Contractors lose filler caps in the field, so the cap of our sprayer tank gets a cord. Your part anchors that cord on the filler neck.

The neck is a plain plastic cylinder of 102 mm diameter, standing 34 mm above the tank. Near its mouth it has a thread 106 mm across. With the cap screwed on, the cap's skirt, 114 mm in diameter, comes down to 18 mm above the tank. The cord is 3.5 mm thick and leaves the neck sideways, 4 mm above the tank.

The anchor has to go on over the finished thread by hand, and then stay put when someone tugs the cord or turns the cap. Splashes of pesticide and fertiliser, and sunlight, are everyday conditions. One per aircraft makes 3,000 a year.

A stretchy ring needs no fastener and no hole in the tank. EPDM rubber stands sunlight and farm chemicals. The bore is moulded at 98 mm, so the neck stretches it by 4% and the ring grips. With rubber of about 4 MPa, 4% stretch over a section of 4.5 x 16 mm gives a tension of 11.5 N. That presses on the neck with 2π x 11.5 = 72 N, and at a friction of 0.5 holds about 36 N. A bore of 101.5 mm, with 0.5% stretch, would hold only about 5 N, and a tug on the cord would shift the ring. To pass the 106 mm thread the ring stretches by 8%, which hands can do.

It is 16 mm high, which spreads the grip along the neck and still leaves 2 mm below the cap's skirt. The wall is about 4.5 mm thick. At the foot the bore opens slightly, so the ring can sit down on the tank. The outside is 107 mm across as moulded and 111 mm on the neck, just less than the cap.

A lug 9 mm wide and 8 mm high stands out by 10 mm at the cord's height and takes its end. A 4 mm hole runs through it from side to side, 4 mm above the tank and 5 mm out from the ring's wall. The cord is looped through and knotted. The cord's top is at 5.75 mm, so a lug of 5.5 mm would be too low to close over it; 8 mm leaves 2 mm of rubber above the hole and below it. The top edge has one shallow notch, 28 mm wide. Ring and lug are moulded as one piece, and a pin across the mould leaves the hole.

CAD program (build123d, mm):

```python
"""Tether ring. It is stretched over the thread, and grips the neck."""

from build123d import *

Z = Vector(0, 0, 1)
DRAFT = 1
TETHER_BORE = 98  # as moulded; the neck of 102 stretches it by 4%
TETHER_H = 16
TETHER_WINDOW = (28, 3)
TETHER_WINDOW_ANGLE = -75


def turned(profile, at=Location(), mode=Mode.ADD):
    """A profile of (radius, height) revolved about the z axis of a place."""
    half = Face(Wire.make_polygon([(r, 0, z) for r, z in profile]))
    revolve(at * half, Axis.Z.located(at), mode=mode)


def block(xs, ys, zs, radius=0, draft=0, mode=Mode.ADD):
    """A rectangle with round corners, extruded from the first height to the second."""
    with BuildSketch(Plane.XY.offset(zs[0])) as plan:
        with Locations((sum(xs) / 2, sum(ys) / 2)):
            Rectangle(xs[1] - xs[0], ys[1] - ys[0])
        if radius:
            fillet(plan.vertices(), radius)
    drawn(plan.sketch, Z * (zs[1] - zs[0]), draft, mode)


def drawn(sketch, reach, draft=DRAFT, mode=Mode.ADD):
    """A sketch extruded along a vector, narrowing by its draft."""
    for face in sketch.faces():
        extrude(face if face.normal_at().dot(reach) > 0 else -face, amount=reach.length, taper=draft, mode=mode)


def span(size):
    return -size / 2, size / 2


grip, r = TETHER_BORE / 2, TETHER_BORE / 2 + 2.2
with BuildPart() as ring:
    turned([(grip + 0.9, 0), (r + 2.4, 0), (r + 2.1, TETHER_H), (grip - 0.1, TETHER_H), (grip + 0.1, 1)])
    block((-r - 12.4, -r - 1), span(9), (0, 8), 2, 2)
    with Locations(Pos(-r - 7.4, 0, 4) * Rot(90, 0, 0)):  # the cord is looped through here
        Cylinder(2, 12, mode=Mode.SUBTRACT)
    with BuildSketch(Plane.XY.offset(TETHER_H), mode=Mode.PRIVATE) as window, PolarLocations(r, 1, TETHER_WINDOW_ANGLE):
        Rectangle(12, TETHER_WINDOW[0])
    drawn(window.sketch, -Z * TETHER_WINDOW[1], 3, Mode.SUBTRACT)

result = ring.part
```
